Every gripper of a 500 kg palletizing robot bolts to this piece, which hangs under the last reducer and turns with it. From the gripper's face as datum: the gripper has a 100 mm centring boss, twelve M12 screws on a 200 mm circle and a 10 mm pin 80 mm from the centre, in line with one of the screws and, seen from above, 120° clockwise from the reducer's dowel. The reducer's output face lies 30 mm above. It has a 170 mm pilot, twelve M10 threads on a 140 mm circle in three groups of four at 18° spacing, and a 10 mm dowel that stands out 12 mm, 74 from the centre and midway between two groups. The reducer's 30 mm bore opens there, with grease behind it, and this piece must close it. The reducer's fixed case begins 8 mm above that output face. The load is 4.9 kN downward and a turning torque of 1,200 N m, 3,600 at the peak. A gauge with two 6 mm pins sets zero from the side: one enters the fixed case 58 mm above the gripper's face and, seen from above, 85° clockwise from the dowel, and the other enters this piece 48 mm straight below. Yearly need: 150.

Both interfaces are round and must share one axis, so I turn the flange from C45 with both pilots, then drill and tap it; black oxide is enough for a face that grippers keep covering.

The rim is 250 across, which leaves 19 mm of steel outside the M12 threads. These are 18 deep. Above them the body rises to 36 mm as a ring round the reducer's pilot. The ring overlaps the pilot by 6 mm and stops 2 short of the fixed case. The middle stays solid, 22 mm thick, and closes the reducer's bore; a bead of flange sealant round the bore, inside the screws, keeps the grease in.

The M10 screws, class 12.9, go up from below, their heads sunk 12 mm so that the gripper's face stays flat. At about 45 kN each and a friction of 0.15, twelve of them on a 70 mm radius hold 5.7 kN m, above the 3.6 kN m peak. The pilot centres the flange, so the dowel gets a radial slot and only clocks it. A reamed 6 mm hole in the rim, 10 mm above the gripper's face, takes the gauge's lower pin.

The part in build123d (millimetres):

```python
"""Tool flange."""

import math
from typing import NamedTuple
from build123d import *

class Hub(NamedTuple):
    """A circle that an outline wraps."""
    x: float
    z: float
    r: float


class Cut(NamedTuple):
    """A machined feature. It starts on the plane, whose z points out of the metal."""
    kind: str  # face, spigot, seat, mill, slot, room (cored), drill, ream or tap
    plane: Plane
    d: float  # or the width and height of a square face or a slot
    depth: float
    spots: tuple = ((0, 0),)
    inner: float = 0  # the opening that a face or a floor surrounds; the shoulder round a spigot
    through: bool = False
    fine: float = 0  # the pitch of a fine thread
    jigged: bool = False  # made with a twist drill in a jig, and reamed to the bottom
    lead: tuple = (1, 45)  # a seat's lead-in: depth, and angle to the axis


def polar(r, angle, about=(0, 0)):
    return about[0] + r * math.cos(math.radians(angle)), about[1] + r * math.sin(math.radians(angle))


def ring(r, count, first=0):
    return tuple(polar(r, first + 360 * k / count) for k in range(count))


def clusters(r, groups, each, pitch, first):
    return tuple(polar(r, first + 360 * g / groups + pitch * (k - (each - 1) / 2)) for g in range(groups) for k in range(each))


def up(z, at=(0, 0)):
    return Plane((*at, z), x_dir=(1, 0, 0), z_dir=(0, 0, 1))


def down(z, at=(0, 0)):
    return Plane((*at, z), x_dir=(1, 0, 0), z_dir=(0, 0, -1))


def flipped(spots):
    """The same spots on a plane that faces the other way: down for up."""
    return tuple((x, -y) for x, y in spots)


FLANGE_DROP = 275
LEAD_IN = 1
SLIP = 0.04
EASY = 0.12
DRILL_POINT, JIG_POINT = 140, 118
PITCH = {3: 0.5, 4: 0.7, 5: 0.8, 6: 1, 8: 1.25, 10: 1.5, 12: 1.75, 16: 2, 20: 2.5}
TAP_DRILL = {3: 2.5, 4: 3.3, 5: 4.2, 6: 5, 8: 6.8, 10: 8.5, 12: 10.2, 16: 14, 20: 17.5}
CLEAR = {3: 3.4, 4: 4.5, 5: 5.5, 6: 6.6, 8: 9, 10: 11, 12: 13.5, 16: 17.5}
DOWEL = 10
DOWEL_HOLE = 14
DOWEL_SLOT, SLOT_DRILL = (DOWEL + 2, DOWEL + EASY), 9.8  # for each carrier's dowel
MASTER_PIN = (6, 8)  # the reamed hole for the zero gauge's lower pin: diameter and depth


class Reducer(NamedTuple):
    """Two-stage cycloidal reducer; z runs from the output face toward the motor."""
    length: float
    carrier: float
    pilot: float  # the carrier's output end
    bore: float
    race: float  # outside of the main bearings
    nose: float  # the case on the output side of its flange
    spigot: float  # the case on the motor side
    flange: float
    steps: tuple  # where the case begins, and its flange's two faces
    orbit: float  # radius of the eccentric shafts
    sun: float  # pitch diameter of the input gear
    gear: float  # face width of the spur gears
    gear_floor: float  # z of the carrier under them
    case_holes: tuple
    case_screw: int
    carrier_holes: tuple
    carrier_screw: int
    dowel: tuple
    port: float  # z of the grease port in the case


J4_REDUCER = Reducer(100, 170, 170, 30, 192, 204, 204, 242, (8, 40, 76), 44, 22, 12, 100, clusters(111.5, 4, 5, 9, 45), 8, clusters(70, 3, 4, 18, 60), 10, polar(74, 0), 58)
J4_FACE = -245
CAGE_TAB = (275, 36, 28)  # zero mark on the reducer's rim: angle, width, drop
TOOL_FLANGE, TOOL_RIM, TOOL_NECK, TOOL_HEIGHT = 250, 20, 208, 36
TOOL_PILOT, TOOL_THREADS, TOOL_DOWEL = (100, 8), ring(100, 12), polar(80, 120)


def outline(points):
    """A closed outline, counter-clockwise. (x, y) is a sharp corner, (x, y, r) a rounded one."""
    radii = [p.r if isinstance(p, Hub) else 0 for p in points]
    runs = []
    for k, point in enumerate(points):
        n = (k + 1) % len(points)
        a, b = Vector(*point[:2]), Vector(*points[n][:2])
        way = (b - a).normalized().rotate(Axis.Z, math.degrees(math.asin((radii[k] - radii[n]) / (b - a).length)))
        out = Vector(way.Y, -way.X)
        runs.append([a + out * radii[k], b + out * radii[n], way])
    arcs = []
    for k, point in enumerate(points):
        before, after = runs[k - 1], runs[k]
        if len(point) == 3:
            if not radii[k]:
                trim = point[2] * math.tan(math.radians(before[2].get_angle(after[2])) / 2)
                before[1], after[0] = before[1] - before[2] * trim, after[0] + after[2] * trim
            arcs.append(Edge.make_tangent_arc(before[1], before[2], after[0]))
    face = Face(Wire([*(Edge.make_line(a, b) for a, b, _ in runs), *arcs]))
    return face if face.normal_at().Z > 0 else -face


def prism(face, plane, length):
    with BuildPart() as body:
        extrude(plane * face, length, dir=plane.z_dir)
    return body.part


def turned(profile):
    """A body of revolution about z, from (radius, z) corners."""
    with BuildPart() as body:
        revolve(Plane.XZ * outline(profile), Axis.Z)
    return body.part


def bevelled(points):
    """A lathe profile of (radius, z) corners; a third number is a chamfer on that corner."""
    out = []
    for k, point in enumerate(points):
        here = Vector(*point[:2])
        around = [Vector(*points[n % len(points)][:2]) for n in (k - 1, k + 1)]
        out += [tuple(here + (p - here).normalized() * point[2])[:2] for p in around] if len(point) == 3 else [point]
    return out


def oblong(a, b, width):
    return outline((Hub(*a, width / 2), Hub(*b, width / 2)))


def tapped(plane, m, depth, spots=((0, 0),), through=False):
    return Cut("tap", plane, m, depth, spots, through=through)


def drilled(plane, d, depth, spots=((0, 0),), through=True):
    return Cut("drill", plane, d, depth, spots, through=through)


def dowel_slot(plane, spot):
    """The pilot centres a carrier and the dowel only clocks it, so the slot points at the axis."""
    at = plane.from_local_coords(spot)
    mouth = Plane(at, x_dir=at - plane.origin, z_dir=plane.z_dir)
    return [drilled(mouth, SLOT_DRILL, DOWEL_HOLE + 2, through=False), Cut("slot", mouth, DOWEL_SLOT, DOWEL_HOLE)]


def master_hole(plane, spot=(0, 0)):
    return Cut("ream", plane, *MASTER_PIN, (spot,), jigged=True)


def thread_pitch(cut):
    return cut.fine or PITCH.get(cut.d, 1)


def drill_depth(cut):
    """How deep the drill's full diameter goes."""
    if cut.through or cut.jigged:
        return cut.depth
    return cut.depth + {"tap": 3 * thread_pitch(cut), "ream": 2}.get(cut.kind, 0)


def drill_size(cut):
    return {"tap": cut.d - cut.fine if cut.fine else TAP_DRILL.get(cut.d), "ream": cut.d - 0.2}.get(cut.kind, cut.d)


def hollow_of(cut):
    """What one feature takes away, below z = 0."""
    if cut.kind == "slot":
        end = (cut.d[0] - cut.d[1]) / 2
        return prism(oblong((-end, 0), (end, 0), cut.d[1]), down(0), cut.depth)
    r, depth = cut.d / 2, cut.depth
    if cut.kind == "seat":
        wall = [(r, -depth), (r, -cut.lead[0]), (r + cut.lead[0] * math.tan(math.radians(cut.lead[1])), 0)]
    elif cut.kind in ("mill", "room") or cut.through:
        wall = [(r, -depth), (r, 0)]
    else:
        core, deep = drill_size(cut) / 2, drill_depth(cut)
        tip = deep + core / math.tan(math.radians((JIG_POINT if cut.jigged else DRILL_POINT) / 2))
        return turned(list(dict.fromkeys([(0, -tip), (core, -deep), (core, -depth), (r, -depth), (r, 0), (0, 0)])))
    return turned([(0, -depth), *wall, (0, 0)])


def machined(cuts):
    """The solids that a list of features takes away."""
    shapes = [(cut, hollow_of(cut).solid()) for cut in cuts if cut.kind not in ("face", "spigot")]
    return [shape.moved(cut.plane.location * Location(spot)) for cut, shape in shapes for spot in cut.spots]


C = LEAD_IN
TOOL_BACK, TOOL_SINK = FLANGE_DROP + J4_FACE, 12
TOOL_FLANGE_PROFILE = bevelled([(0, TOOL_PILOT[1]), (TOOL_PILOT[0] / 2, TOOL_PILOT[1]), (TOOL_PILOT[0] / 2, 0, C), (TOOL_FLANGE / 2, 0, C), (TOOL_FLANGE / 2, TOOL_RIM), (TOOL_NECK / 2 + 5, TOOL_HEIGHT - 5),
                                (TOOL_NECK / 2, TOOL_HEIGHT), ((J4_REDUCER.carrier + SLIP) / 2, TOOL_HEIGHT, C), ((J4_REDUCER.carrier + SLIP) / 2, TOOL_BACK), (0, TOOL_BACK)])
TOOL_FLANGE_CUTS = [tapped(down(0), 12, 18, TOOL_THREADS), Cut("ream", down(0), DOWEL, 10, (TOOL_DOWEL,)), Cut("mill", down(0), 17.5, TOOL_SINK, flipped(J4_REDUCER.carrier_holes)),
                    drilled(down(TOOL_SINK), CLEAR[10], TOOL_BACK - TOOL_SINK, flipped(J4_REDUCER.carrier_holes)), *dowel_slot(up(TOOL_BACK), J4_REDUCER.dowel),
                    master_hole(Plane((*polar(TOOL_FLANGE / 2, CAGE_TAB[0]), TOOL_RIM / 2), z_dir=(*polar(1, CAGE_TAB[0]), 0)))]
profile = TOOL_FLANGE_PROFILE
cuts = TOOL_FLANGE_CUTS

with BuildPart() as piece:
    add(turned(profile))
    if cuts:
        add(machined(cuts), mode=Mode.SUBTRACT)

result = piece.part
```
